Trays drop on to a roller table and run from it on to a climbing conveyor. This part is the table's frame member on one side. Distances run back from its joint with the conveyor's member.
- Conveyor member: 50.8 mm square tube, 3.2 mm wall, welded on in line and climbing 10° more steeply.
- Legs: 50.8 mm square tube, welded underneath, with centres at 28 and 625 mm.
- Cap: a 3 mm steel plate, welded over the end away from the conveyor.
- Roller rail: a 3 mm plate on the inner face, held by M6 screws at 110, 350 and 590 mm, 5 mm above mid-height.
- Two clamp posts on top, each with M6 screws 50 mm apart, centred at 272 and 572 mm.
- The screws must come out and go back many times; there is no access inside.
- Someone may lean on it with 500 N.
- 30 a year.

Matching the conveyor's 50.8 mm tube lets the two meet face to face. The 10° change is shared, so this end is mitred by 5° and the cut faces are the same size. The other end is sawn square at 650 mm, flush with the back of the rear leg.

All seven screws need threads in a closed tube, so the walls are drilled 9 mm for M6 rivet nuts and countersunk 1 mm to sit flush. A 3.2 mm wall leaves 2.2 mm under that countersink.

Leaning with 500 N midway between the legs gives 500 × 597 / 4 = 75 N·m, about 10 MPa with a hole in the top wall. The tube is S235, welded to its neighbours and powder coated with them.

CAD program (OpenSCAD, mm):

```openscad
// Far table tube. Its x runs from the square end to the joint with the conveyor's member at x = 650; y is up and z points toward the rollers.

$fn = 96;

RIVET_HOLE = 9;
RIVET_HEAD = 1;
TUBE = 50.8;
TUBE_WALL = 3.2;
TUBE_R = 5;
HALF = TUBE / 2;
SLOPE = 12;
CLAMP_HOLE = 25;
TABLE_SLOPE = 2;
TABLE_L = 650;
TABLE_SCREW_X = [-590, -350, -110];
TABLE_SCREW_Z = 5;
SIDE_FUNNEL_X = -422;
FUNNEL_ROD = 150;
eps = 0.01;

module rounded_square(w, r) {
    offset(r) square(w - 2 * r, center = true);
}

// Tube along x from 0, with its end mitred in the xy plane.
module box_tube(length, end = 0) {
    difference() {
        rotate([90, 0, 90])
            linear_extrude(length + TUBE)
                difference() {
                    rounded_square(TUBE, TUBE_R);
                    rounded_square(TUBE - 2 * TUBE_WALL, TUBE_R - TUBE_WALL);
                }
        translate([length, 0, 0])
            rotate([0, 0, -end])
                translate([0, -TUBE, -TUBE])
                    cube(2 * TUBE);
    }
}

// Hole for a flush rivet nut, down from z = 0.
module rivet_hole() {
    radius = RIVET_HOLE / 2;
    translate([0, 0, -2 * TUBE_WALL])
        cylinder(r = radius, h = 2 * TUBE_WALL);
    translate([0, 0, -RIVET_HEAD - eps])
        cylinder(r1 = radius - eps, r2 = radius + RIVET_HEAD + eps, h = RIVET_HEAD + 2 * eps);
}

module table_holes() {
    for (x = TABLE_SCREW_X)
        translate([TABLE_L + x, TABLE_SCREW_Z, HALF])
            rivet_hole();
}

module funnel_rod_holes() {
    for (x = [-FUNNEL_ROD, FUNNEL_ROD], e = [-CLAMP_HOLE, CLAMP_HOLE])
        translate([TABLE_L + SIDE_FUNNEL_X + x + e, HALF, 0])
            rotate([-90, 0, 0])
                rivet_hole();
}

module far_table_tube() {
    difference() {
        box_tube(TABLE_L, end = (TABLE_SLOPE - SLOPE) / 2);
        table_holes();
        funnel_rod_holes();
    }
}

far_table_tube();
```
